This is the shaft of a 1 kW servo motor, 3000 rpm and 5000 at most, 9.54 N m peak. The datum is the motor's mounting face, forward positive, in mm.

- Output end: 24 h6 from 5 to 45, key 8 × 7 × 32, thread M8 × 16. It takes 686 N sideways at the tip and 196 N axially either way.
- Front bearing 30 × 16, from −7.5 to −23.5, fixed on the shaft both ways.
- Rotor core: bore 25, from −35 to −85, on a key 4 × 4 × 45, with a 4 mm ring pressed on at each end.
- Rear bearing 17 × 12, from −94.5 to −106.5.
- Encoder hub: bore 8 H7, 7.5 deep, against a shoulder at −114.5 with a shim of 0.1 to 0.9; one central M3 screw. The code disc is glued to the fitted hub, and pushed true to 0.005 while the shaft turns.

Everything must fit on from the ends. The rotor runs in a gap of only 0.5 mm, and the encoder must run true with the bearings. We build 10,000 a year.

One collar, 36 mm across from −23.5 to −31 mm, sorts out the order. The front bearing stops on its front and the rotor on its back, and from there the seats only get smaller: 30 and 24 mm forward; 25, 17 and 8 mm rearward. A circlip groove fixes the front bearing's other side.

C45 is turned from both ends, the keyways are milled, and all seats are ground between the same centres, which makes the encoder's seat run true with the bearings. Reliefs 0.25 mm deep let the wheel run out at the shoulders for bearings, core and hub.

With 686 N at the tip, bending peaks at 41.5 N m in the front bearing. The weakest section is the 24.5 mm relief behind the collar: 33.9 N m / 1444 mm³ = 23 MPa, little for C45. Stiffness matters more, and the 25 mm seat alone bends by about 0.005 mm, a hundredth of the gap.

Bearing seats are 0.01 mm over nominal and the core seat 0.03 mm, for press fits. The hub's seat is 7.98 ± 0.0045 mm, so the hub slides on. Its play of 0.016 to 0.04 mm lets it sit up to 0.02 mm off centre; pushing the disc true on the hub before the glue cures takes that out.

The model, in FreeCAD:

```python
"""Shaft."""

import math

import FreeCAD as App
import Part
from FreeCAD import Vector

LEAD_IN = 0.5
PRESS = 0.03
PITCH = {3: 0.5, 4: 0.7, 5: 0.8, 8: 1.25}
FRONT_BEARING, REAR_BEARING = (30, 62, 16, 40.3), (17, 40, 12, 24.4)
X_FRONT_BEARING, X_REAR_BEARING = -7.5, -94.5
X_SHOULDER = X_FRONT_BEARING - FRONT_BEARING[2]
CLIP_GROOVE_D = 28.6
CLIP_GROOVE_W = 1.6
CORE_L = 50
X_CORE = -35
X_CORE_END = X_CORE - CORE_L
X_TIP, END_D, END_L = 45, 24, 40
KEY_W = 8
KEY_L = 32
KEYWAY_DEPTH = 4
KEY_FROM_TIP = 3
END_THREAD_DEPTH = 16
KEYWAY_W = KEY_W - 0.03  # P9
COLLAR_D, CORE_SEAT_D, NECK_D, TAIL_D, HUB_SEAT_D = 36, 25, 21, 14, 8
TIP_CENTRE_D, TAIL_CENTRE_D = 10, 4
X_HUB_SEAT, X_SHAFT_END, TAIL_THREAD_DEPTH, RELIEF_DEPTH = -114.5, -121, 7.5, 0.25
RING_T = 4
CORE_KEY_W = 4
CORE_KEY_L = 45
CORE_KEYWAY_DEPTH = 2.5
CORE_KEYWAY_W = CORE_KEY_W - 0.03  # P9


def lean(height, degrees):
    return height * math.tan(math.radians(degrees))


def revolved(corners):
    """A half section (r, z), revolved about z."""
    points = [Vector(r, 0, z) for r, z in corners]
    face = Part.Face(Part.makePolygon(points + points[:1]))
    return face.revolve(Vector(0, 0, 0), Vector(0, 0, 1), 360)


def ring(inner_d, outer_d, z0, z1):
    a, b, (z0, z1) = inner_d / 2, outer_d / 2, sorted((z0, z1))
    return revolved([(a, z0), (b, z0), (b, z1), (a, z1)])


def drill_point(d, depth):
    """The half section of a blind tapped hole, drawn at its major diameter, with the tap drill's room below."""
    core, floor = (d - PITCH[d]) / 2, depth + 3 * PITCH[d]
    return [(0, 0), (d / 2, 0), (d / 2, -depth), (core, -depth), (core, -floor), (0, -floor - lean(core, 20))]


def tapped_hole(d, depth):
    return revolved(drill_point(d, depth))


def centre(d, z, direction):
    """A 60 degree countersink."""
    return Part.makeCone(d / 2, 0, d / 2 / math.tan(math.radians(30)), Vector(0, 0, z), Vector(0, 0, direction))


def slot(x, middle, length, width, height):
    """A round-ended slot along z, cut from x outwards."""
    r, half = width / 2, (length - width) / 2
    low, high = middle - half, middle + half
    a, b, c, d = Vector(x, -r, low), Vector(x, -r, high), Vector(x, r, high), Vector(x, r, low)
    wire = Part.Wire([
        Part.LineSegment(a, b).toShape(),
        Part.Arc(b, Vector(x, 0, high + r), c).toShape(),
        Part.LineSegment(c, d).toShape(),
        Part.Arc(d, Vector(x, 0, low - r), a).toShape(),
    ])
    return Part.Face(wire).extrude(Vector(height, 0, 0))


X_COLLAR_END, X_SEAT_END = X_CORE + RING_T, X_CORE_END - RING_T
X_TAIL = X_REAR_BEARING - REAR_BEARING[2]
X_KEY, X_CORE_MIDDLE = X_TIP - KEY_FROM_TIP - KEY_L / 2, X_CORE - CORE_L / 2
KEYWAYS = [(END_D, X_KEY, KEY_L, KEYWAY_W, KEYWAY_DEPTH), (CORE_SEAT_D, X_CORE_MIDDLE, CORE_KEY_L, CORE_KEYWAY_W, CORE_KEYWAY_DEPTH)]
JOURNAL_FIT = 0.01  # m5
FRONT_JOURNAL, REAR_JOURNAL = FRONT_BEARING[0] + JOURNAL_FIT, REAR_BEARING[0] + JOURNAL_FIT
CORE_JOURNAL, HUB_JOURNAL = CORE_SEAT_D + PRESS, HUB_SEAT_D - 0.02
FRONT_GROOVES = [(CLIP_GROOVE_D, X_FRONT_BEARING, X_FRONT_BEARING + CLIP_GROOVE_W), (FRONT_BEARING[0] - 2 * RELIEF_DEPTH, X_SHOULDER, X_SHOULDER + CLIP_GROOVE_W)]
REAR_GROOVES = [(d - 2 * RELIEF_DEPTH, x, x - CLIP_GROOVE_W) for d, x in ((HUB_SEAT_D, X_HUB_SEAT), (REAR_BEARING[0], X_REAR_BEARING), (CORE_SEAT_D, X_COLLAR_END))]


def shaft_front():
    """(r, z) from the tip to the collar."""
    end, journal, free, shoulder = END_D / 2, FRONT_JOURNAL / 2, FRONT_BEARING[0] / 2 - 0.05, X_TIP - END_L
    return [(end - 1, X_TIP), (end, X_TIP - 1), (end, shoulder), (free - 1, shoulder), (free, shoulder - 1), (free, X_FRONT_BEARING + 1), (journal, X_FRONT_BEARING + 0.5),
            (journal, X_SHOULDER), (COLLAR_D / 2, X_SHOULDER), (COLLAR_D / 2, X_COLLAR_END)]


def shaft_rear():
    """(r, z) from the encoder's end to the collar."""
    profile = []
    for d, start, shoulder, next_d in ((HUB_JOURNAL, X_SHAFT_END, X_HUB_SEAT, TAIL_D), (REAR_JOURNAL, X_TAIL - 1, X_REAR_BEARING, NECK_D), (CORE_JOURNAL, X_SEAT_END - 1.5, X_COLLAR_END, COLLAR_D)):
        profile += [(profile[-1][0], start)] if profile else []
        profile += [(d / 2 - LEAD_IN, start), (d / 2, start + 2 * LEAD_IN), (d / 2, shoulder), (next_d / 2, shoulder)]
    return profile


shaft = revolved([(0, X_TIP), *shaft_front(), *shaft_rear()[-2::-1], (0, X_SHAFT_END)])
# the fillet where the shaft's end meets its shoulder
corner = [e for e in shaft.Edges if isinstance(e.Curve, Part.Circle)
          and abs(e.Curve.Radius - END_D / 2) < 1e-6 and abs(e.Curve.Center.z - (X_TIP - END_L)) < 1e-6]
shaft = shaft.makeFillet(1, corner)

for root, start, end in FRONT_GROOVES + REAR_GROOVES:
    shaft = shaft.cut(ring(root, COLLAR_D, start, end))
for d, middle, length, width, depth in KEYWAYS:
    shaft = shaft.cut(slot(d / 2 - depth, middle, length, width, depth + 1))

shaft = shaft.cut(tapped_hole(8, END_THREAD_DEPTH).translated(Vector(0, 0, X_TIP)))
shaft = shaft.cut(centre(TIP_CENTRE_D, X_TIP, -1))
tail_hole = tapped_hole(3, TAIL_THREAD_DEPTH).rotated(Vector(0, 0, 0), Vector(1, 0, 0), 180)
shaft = shaft.cut(tail_hole.translated(Vector(0, 0, X_SHAFT_END)))
shaft = shaft.cut(centre(TAIL_CENTRE_D, X_SHAFT_END, 1))

result = shaft.removeSplitter()
Part.show(result)
```
